Facility water enters a cooling unit through this pipe and divides between two exchangers. Measure along its axis from the left end.

A 101.6 x 2 mm stainless elbow joins at 0, and a 7.9 mm thick disc shuts the far end at 421.6. Two branch tubes, 76.2 x 1.6, leave toward the front at 95.6 and 375.6. Three sensor and vent bosses, each with a 24.8 mm spigot 4 mm long, sit at 157.6 and 227.6 on the rear and at 297.6 on top.

Pressure is 10 bar and flow up to 1200 L/min of untreated facility water, sometimes cold enough to sweat. The branches must leave no ledge in the flow, and the finished spool no loose scale. 600 a year.

The elbow sets the tube: 101.6 x 2 hygienic stock, so the bores line up. I choose 316 for untreated water and a sweating outside. At 1200 L/min its 97.6 mm bore runs at 2.7 m/s.

Each branch opening is 73 mm, the bore of the branch tube, so that the branch sits on the outside and no edge stands in the flow. Beside such a hole the pressure area is about 3018 mm² and the metal that carries it 49 mm². At 10 bar that is 62 MPa, so no reinforcing collar is needed. The boss holes are 25 mm, a close fit that locates each spigot for welding.

The tube is sawn to 421.6 mm and its five holes are milled. It is TIG welded over an argon purge, then passivated.

The part in CadQuery (millimetres):

```python
"""Inlet header. Its axis is x, and x = 0 lies 167.6 mm from its left end; -Y is the front and +Z the top."""

import cadquery as cq

X, Y, Z = cq.Vector(1, 0, 0), cq.Vector(0, 1, 0), cq.Vector(0, 0, 1)
MAIN_OD, MAIN_WALL, MAIN_ELBOW = 101.6, 2, 152.4
BRANCH_OD, BRANCH_WALL = 76.2, 1.6
END_RUN = 46
BOSS_HOLE = 25
HX_X = (-147, 133)
PORT_X = 75
RISER_X = 320
PRIMARY_X = [x + PORT_X for x in HX_X]
X_ELBOW = RISER_X - MAIN_ELBOW
X0, X1 = -X_ELBOW, PRIMARY_X[1] + END_RUN
BRANCHES = [(x, -Y) for x in PRIMARY_X]
PORTS = [(-10, Y, "Pressure sensor"), (60, Y, "Temperature sensor"), (130, Z, "Air vent")]


def drill(body, point, way, d, depth):
    """Hole in the piece that is being built."""
    plane = cq.Plane(origin=point, xDir=X, normal=way)
    return body.cut(cq.Workplane(plane).circle(d / 2).extrude(depth))


def bore(od, wall):
    return od - 2 * wall


def header_holes():
    """Along the tube, the way that it faces, and the diameter of each."""
    return [(x, way, bore(BRANCH_OD, BRANCH_WALL)) for x, way in BRANCHES] + [(x, way, BOSS_HOLE) for x, way, _ in PORTS]


tube = (
    cq.Workplane("YZ", origin=(X0, 0, 0))
    .circle(MAIN_OD / 2)
    .circle(bore(MAIN_OD, MAIN_WALL) / 2)
    .extrude(X1 - X0)
)
for x, way, d in header_holes():
    tube = drill(tube, X * x, way, d, MAIN_OD)

result = tube
```
